- Function: gives a glass bottle a clean pouring edge, so the last drop doesn't run down the neck.
- Datum: the glass ledge round the mouth, 38.6 mm across.
- Glass lip above the ledge: 37 mm across, 5 high, its top edge rounded by 1. At its foot is a groove 36.4 across and 1.4 high.
- Screw cap: its ceiling lies 8 mm above the ledge, and its thread crests, 42.6 mm across, pass over the ring each time.
- The cap's seal goes into the bore and is 32.4 mm across at its root. Keep out of its way.
- Pressed on by hand; it must stay on while the cap is turned and in steam at 121 °C.
- Touches the sample. 3,000 a year.

The ring must stretch over glass, grip it hot and touch the sample. PP suits all three, and the ring is injection moulded.

A small bead inside fills the groove at the lip's foot, and the groove's flank draws the ring down on the ledge. The bead is low enough to strip off the mould's core.

Near the rim the ring is 0.35 mm smaller in radius than the glass. PP grows by about 18 x 0.00015 x 100 = 0.27 mm between the bench and 121 °C, so it stays tight. The wall there is about 1.2 mm.

Above the lip the ring flares to a narrow edge that cuts off the drip. It is 6.5 mm high, so it stands 1.5 mm above the glass and as far below the cap's ceiling. As moulded it is 40.8 mm across. That leaves 0.9 mm a side to the cap's thread crests, some of which the stretch on the seat uses up.

The part in build123d (millimetres):

```python
"""Pouring ring."""

from build123d import *

GLASS_FILLET = 0.7
SEAT_R, SEAT_HIGH, RING_CATCH, RING_BARB = 18.5, 5, 1.4, 0.3  # seat of the pouring ring
RING_WALL, RING_PROUD, RING_FLARE = 0.8, 1.5, 1.1  # stretched on its seat, it passes the crests of a GL 45 cap's thread, 42.6 across
RING_GRIP, RING_SEAL = 0.2, 0.35  # in the groove, and at the rim, where it stays tight at 121 C


def outline(corners):
    """A face from (x, y) or (x, y, radius) corners."""
    with BuildSketch() as face:
        Polygon(*[corner[:2] for corner in corners], align=None)
        for x, y, radius in (corner for corner in corners if len(corner) == 3):
            fillet(face.vertices().sort_by_distance((x, y, 0))[0], radius)
    return face.sketch


RING_SEAT = [(SEAT_R - RING_BARB, 0), (SEAT_R - RING_BARB, RING_CATCH), (SEAT_R, RING_CATCH + 1.5 * RING_BARB)]
RING_R, RING_H = SEAT_R + RING_WALL + RING_FLARE, SEAT_HIGH + RING_PROUD

outer = SEAT_R + RING_WALL
with BuildPart() as ring:
    with BuildSketch(Plane.XZ):
        add(outline([(outer, 0), (outer + 0.1, SEAT_HIGH - 0.5), (RING_R, RING_H - 0.7), (RING_R, RING_H), (outer + 0.2, RING_H),
                     (SEAT_R - RING_GRIP, SEAT_HIGH - 0.3), (SEAT_R - RING_SEAL, SEAT_HIGH - 1.2),
                     *[(r - RING_GRIP, z, GLASS_FILLET) for r, z in RING_SEAT[::-1]]]))
    revolve(axis=Axis.Z)

result = ring.part
```
